Round the foot of the robot's slewing arm runs a gear of 200 mm outside diameter. It needs a casing that turns with the arm, keeps hands and stones out, and carries two other things; 20 a year.

Heights are from the fixed base flange, angles from the pinion's direction. The gear stands from 18.5 to 38.5 mm. The flange's bolt heads begin at a radius of 109. The pinion, 35 in radius over its teeth, meshes from a centre 130 out and has its own cover. From 46.5 up, the motor and its mounting fill the front, out to 36 degrees each side, and must lift out. A steel disc of 103.1 radius at 46.5 to 56 carries your part. The arm's turret plate begins at 225.

A sheet guard is held by M5 screws at ±63 degrees, heights 140 and 178. A cable clip's M5 screw sits at 168 degrees, anticlockwise from above, height 126. All five screws go into nuts welded inside your part. Rain, mud and hosing.

Two neighbours leave a narrow ring to work in: teeth at 100 mm radius and bolt heads from 109. A rolled sheet of 2.66 mm with an outside radius of 106 fits between them, with 3.3 mm inside and 3.4 outside. It clears the base flange by 2.5 mm.

I cut the blank flat from S235, with its openings, then roll it and weld the seam. The lowest 12.5 mm stay a closed hoop, which keeps the ring round and closes it below the pinion. Above that, a window of 18 degrees each side lets the pinion through. Its teeth need about 12.5. From the carrying disc upward the opening widens to 55 degrees each side, so the motor can come out.

The guard's four holes and the clip's one are 5.5 mm, drilled after rolling so that they stay round and true to their angles. The top edge slopes by one in five, and there is one small spare hole of 3.4. The piece is tumbled to take the edges off before it is welded on and powder coated.

The part in CadQuery (millimetres):

```python
"""Shroud. Its lower edge is z = 0, 2.5 above the base flange, and x points to the pinion.

The heights among the constants are from the ground, where the flange's top is at 493.55.
"""

from math import cos, radians, sin
import cadquery as cq

T15 = 1.52
T27 = 2.66
CLEAR = {3: 3.4, 4: 4.5, 5: 5.5, 6: 6.6, 8: 9, 10: 11, 12: 13.5}
SIDES = (-1, 1)
DRIVE_PLATE_Z = 540
TURRET_Z = 735
SHROUD_R, SHROUD_T, SHROUD_Z, SHROUD_TOP, SHROUD_SLOPE, SHROUD_OPEN = 106, T27, 496, 683, 0.2, 55
SHROUD_HOLE = (221, 608)
ANCHOR = (168, 620)
GUARD_SCREW_ANGLE = 63
GUARD_SCREW_Z = (634, 672)
COVER_Z = 507
MESH_OPEN = 18


def polar(r, angle, centre=(0, 0)):
    return centre[0] + r * cos(radians(angle)), centre[1] + r * sin(radians(angle))


def radial(angle, r, z):
    return cq.Plane(origin=(*polar(r, angle), z), normal=(*polar(1, angle), 0))


GUARD_SCREWS = [(s * GUARD_SCREW_ANGLE, z) for s in SIDES for z in GUARD_SCREW_Z]


def make_ring(bore, outside, width):
    """A plain ring: here the closed hoop at the foot."""
    return cq.Workplane("XY").circle(outside / 2).circle(bore / 2).extrude(width)


def open_ring(outside, inside, gap, height):
    """A ring that is open toward +x by the gap's angle on each side."""
    opening = (
        cq.Workplane("XY")
        .polyline([(0, 0), polar(2 * outside, -gap), polar(2 * outside, gap)])
        .close()
        .extrude(height)
    )
    return make_ring(2 * inside, 2 * outside, height).cut(opening)


piece = make_ring(2 * (SHROUD_R - SHROUD_T), 2 * SHROUD_R, COVER_Z + T15 - SHROUD_Z)
for gap, top in ((MESH_OPEN, DRIVE_PLATE_Z), (SHROUD_OPEN, TURRET_Z)):
    piece = piece.union(open_ring(SHROUD_R, SHROUD_R - SHROUD_T, gap, top - SHROUD_Z))

# the sloping top
reach, middle = 2 * SHROUD_R, SHROUD_TOP - SHROUD_Z
above = (
    cq.Workplane("XZ")
    .polyline([
        (-reach, middle - SHROUD_SLOPE * reach),
        (reach, middle + SHROUD_SLOPE * reach),
        (reach, 2 * middle),
        (-reach, 2 * middle),
    ])
    .close()
    .extrude(reach, both=True)
)
piece = piece.cut(above)

holes = [(a, z, CLEAR[5]) for a, z in (*GUARD_SCREWS, ANCHOR)] + [(*SHROUD_HOLE, CLEAR[3])]
for angle, z, diameter in holes:
    drill = (
        cq.Workplane(radial(angle, SHROUD_R, z - SHROUD_Z))
        .circle(diameter / 2)
        .extrude(2 * SHROUD_T, both=True)
    )
    piece = piece.cut(drill)

result = piece
```
